Four of these are wanted for a single robot. Each passes one motor's torque into a gearbox.

Requirements:
- The motor shaft is 8 mm in diameter, with a 2 x 2 mm key, 8 mm long with round ends, standing 1 mm proud of it.
- The mating gear has 50 teeth, module 1.25, 20 degree pressure angle and a 10 mm face. Its axis is 41.875 mm from the motor's.
- Push-on rings, 15 mm outside, sit on the shaft against both ends of the part.
- It must slide on by hand.
- The motor runs at up to 5,500 rpm and gives 2.2 N m when stalled. The direction reverses often.
- Open-gear grease, indoors, some dust.

The centre distance sets the tooth count: 2 x 41.875/1.25 - 50 = 17. That is about the fewest a 20 degree hob cuts without undercutting the root.

At stall the tooth force is 2.2/0.0106 = 207 N, only about 55 MPa at the root over a 10 mm face. Wear decides the material instead, because each tooth here meets the gear almost three times per turn of the gear. I use 42CrMo4: turned, broached, hobbed and hardened, with the bore ground afterwards.

The bore is 8.02 mm, so it slides onto the shaft. The keyway is 2 mm wide and reaches 5.1 mm from the centre, which leaves nearly 4 mm of steel below the tooth roots. The key's flank carries 2.2/0.004 = 550 N on about 6 mm², or 92 MPa. Both ends are flat, without a boss, so the rings can bear on them.

The part in build123d (millimetres):

```python
"""Motor pinion."""

import math
from functools import cache
from build123d import *

SIDES = {-1: "near", 1: "far"}
SLIP = 0.02
MODULE = 1.25
PRESSURE_ANGLE = 20.0
BACKLASH = 0.1
FACE = 10.0
MOTOR_TEETH = 17
MOTOR_SHAFT_D = 8.0
MOTOR_KEY_W = 2.0
MOTOR_KEYWAY_TO = 5.1
MOTOR_PINION_BORE = MOTOR_SHAFT_D + SLIP


def toward(point, distance, angle):
    return (point[0] + distance * math.cos(math.radians(angle)), point[1] + distance * math.sin(math.radians(angle)))


def holes(places, d):
    """Takes round holes out of the sketch being drawn."""
    with Locations(*places):
        Circle(d / 2, mode=Mode.SUBTRACT)


@cache
def gear_sketch(teeth):
    """Involute teeth, one of them on +x."""
    pitch_r = MODULE * teeth / 2
    base, root, tip = pitch_r * math.cos(math.radians(PRESSURE_ANGLE)), pitch_r - 1.25 * MODULE, pitch_r + MODULE
    involute = lambda r: math.tan(a := math.acos(min(base / r, 1))) - a
    half = lambda r: math.degrees((math.pi * MODULE / 2 - BACKLASH) / (2 * pitch_r) + involute(pitch_r) - involute(r))
    start = max(base, root)
    flank = [start + (tip - start) * f for f in (0, 0.1, 0.3, 0.6, 1)]
    edges, step = [], 360 / teeth
    for k in range(teeth):
        at = lambda r, s, tooth=k: toward((0, 0), r, tooth * step + s * half(r))
        for s in SIDES:
            edges += [Edge.make_three_point_arc(*(at(r, s) for r in part)) for part in (flank[:3], flank[2:])]
            if root < base:
                edges.append(Edge.make_line(at(root, s), at(base, s)))
        edges.append(Edge.make_three_point_arc(at(tip, -1), at(tip, 0), at(tip, 1)))
        edges.append(Edge.make_three_point_arc(at(root, 1), at(root, 0, k + 0.5), at(root, -1, k + 1)))
    face = Face(Wire(edges))
    return face if face.normal_at().Z > 0 else -face


with BuildPart() as part:
    with BuildSketch():
        add(gear_sketch(MOTOR_TEETH))
        holes([(0, 0)], MOTOR_PINION_BORE)
        Rectangle(MOTOR_KEYWAY_TO, MOTOR_KEY_W, align=(Align.MIN, Align.CENTER), mode=Mode.SUBTRACT)
    extrude(amount=FACE)

result = part.part
```
